Two of these press the square glass rim of an 85 g projector bulb forward onto its seat, one at each side, and 60,000 are needed a year. Each must give more than 12.5 N, to hold the bulb in a 30 g shock, and less than 25 N, to spare the glass. Measured from the beam, the rim reaches 25.5 mm sideways, up and down; fixed stops stand 1.0 mm behind it, 23 to 27 mm to the side and from 14.4 to 26.5 mm above and below the beam, with nothing between them. The part is pushed in from above, past the upper stop, and must find its way in front of the lower one; it has from 26.5 mm below the beam to 26.9 mm above, may reach 30 mm to the side and 3.7 mm forward beside the rim, and works at around 200 °C.

A 1.0 mm slot leaves room only for a leaf spring, so this is a bowed strip of hard stainless 301, 0.5 mm thick and 7 mm wide. It is pierced, parted and formed from slit coil.

The 22 mm back lies on the rim and two 9 mm arms reach the stops. Each arm is bent 5 degrees further than it sits, 0.79 mm at its end. Arm and back flex together, which gives 9.5 N an arm, or 19 N a clip. The stress is 9.5 × 9 / 0.29 = about 290 MPa. Pressed flat after another 0.5 mm it reaches about 480 MPa, too little to set hard strip.

The gap between the stops would let a straight end spring out behind the lower one. Each end therefore has a nose turned 30 degrees forward. It is only 3.5 mm wide and sits on the outer half, so it passes beside the glass. Both ends are alike, so the same piece turned over fits the other side. A 1.5 mm eye in each nose takes a hook for removal.

The model, in CadQuery:

```python
"""Bulb clip, drawn as it sits. It is formed with each arm bent 5 degrees further to the rear: 8.2 degrees from the back, not the 3.2 drawn here.
The origin is the middle of the back, level with the beam, 26.5 mm to its side and 0.25 mm behind the rim; X runs up and down, +Y to the rear, +Z away from the beam.
A bowed leaf between rim and stops. Its back presses the rim on its seat, and shuts the slot beside the bulb; laid flat, it is a solid stop.
At each end a nose is turned forward beside the rim: the leading one rides over the lower stop's corner and lays the arm on that stop"""

from math import atan2, cos, degrees, radians, sin, tan
import cadquery as cq

WALL = 2
PLAY = 0.2
DRAFT = 0.6
SEAT_TOP = 26.5
STOP_GAP = 0.5
CLIP_T, CLIP_R, CLIP_W, CLIP_BACK, CLIP_SPAN, CLIP_CORNER = 0.5, 2, 7, 22, 40, 1
NOSE_W, NOSE_L, NOSE_ANGLE, CLIP_EYE, CLIP_EYE_D = 3.5, 6.5, 30, 2, 1.5  # the eye is measured from the nose's tip


def step(point, length, angle):
    """The point a length further on in plan, at an angle from +y toward +x."""
    return point[0] + length * sin(radians(angle)), point[1] + length * cos(radians(angle))


def slope(run, angle=DRAFT):
    return run * tan(radians(angle))


ARM_ANGLE = degrees(atan2(STOP_GAP, (CLIP_SPAN - CLIP_BACK) / 2))
BACK_BEND = slope(CLIP_R + CLIP_T / 2, ARM_ANGLE / 2)  # from a corner of the middle line to the ends of its bend
NOSE_BEND = slope(CLIP_R + CLIP_T / 2, (ARM_ANGLE + NOSE_ANGLE) / 2)
HEEL = step((CLIP_SPAN / 2, STOP_GAP), NOSE_BEND, 90 - ARM_ANGLE)  # the nose's bend begins where the arm ends
NOSE_TIP = step(HEEL, NOSE_L, 90 + NOSE_ANGLE)


def strip_side(offset):
    """Ends of the bends, and the tip, at an offset from the strip's middle line in plan."""
    return [
        (CLIP_BACK / 2 - BACK_BEND, offset),
        step(step((CLIP_BACK / 2, 0), BACK_BEND, 90 - ARM_ANGLE), offset, -ARM_ANGLE),
        step((CLIP_SPAN / 2, STOP_GAP), offset, -ARM_ANGLE),
        step(step(HEEL, NOSE_BEND, 90 + NOSE_ANGLE), offset, NOSE_ANGLE),
        step(NOSE_TIP, offset, NOSE_ANGLE),
    ]


rear, front = strip_side(CLIP_T / 2), strip_side(-CLIP_T / 2)
strip = (
    cq.Workplane("XY")
    .moveTo(0, CLIP_T / 2)
    .lineTo(*rear[0])
    .tangentArcPoint(rear[1], relative=False)
    .lineTo(*rear[2])
    .tangentArcPoint(rear[3], relative=False)
    .lineTo(*rear[4])
    .lineTo(*front[4])
    .lineTo(*front[3])
    .tangentArcPoint(front[2], relative=False)
    .lineTo(*front[1])
    .tangentArcPoint(front[0], relative=False)
    .lineTo(0, -CLIP_T / 2)
    .close()
    .extrude(CLIP_W / 2, both=True)
    .mirror("YZ", union=True)
)

outline = (
    cq.Workplane("XY")
    .box(CLIP_SPAN, 2 * NOSE_L, CLIP_W)
    .edges("|Y and <Z")
    .fillet(CLIP_CORNER)
    .union(cq.Workplane("XY").box(2 * SEAT_TOP, 2 * NOSE_L, NOSE_W).translate((0, 0, (CLIP_W - NOSE_W) / 2)))
    .edges("|Y")
    .edges(cq.selectors.BoxSelector((-CLIP_SPAN / 2 - PLAY, -PLAY, -PLAY), (CLIP_SPAN / 2 + PLAY, PLAY, PLAY)))
    .fillet(CLIP_T)
)

clip = (
    strip.intersect(outline)
    .edges()
    .filter(lambda e: abs(e.Center().x) > NOSE_TIP[0] - PLAY and e.Length() < 2 * CLIP_T)
    .fillet(CLIP_CORNER)
)

x, y = step(HEEL, NOSE_L - CLIP_EYE, 90 + NOSE_ANGLE)
for side in (1, -1):
    plane = cq.Plane(
        origin=(side * x, y, (CLIP_W - NOSE_W) / 2),
        xDir=(0, 0, 1),
        normal=(side * sin(radians(NOSE_ANGLE)), cos(radians(NOSE_ANGLE)), 0),
    )
    clip = clip.cut(cq.Workplane(plane).circle(CLIP_EYE_D / 2).extrude(WALL, both=True))  # eyes to draw it out by

result = clip
```
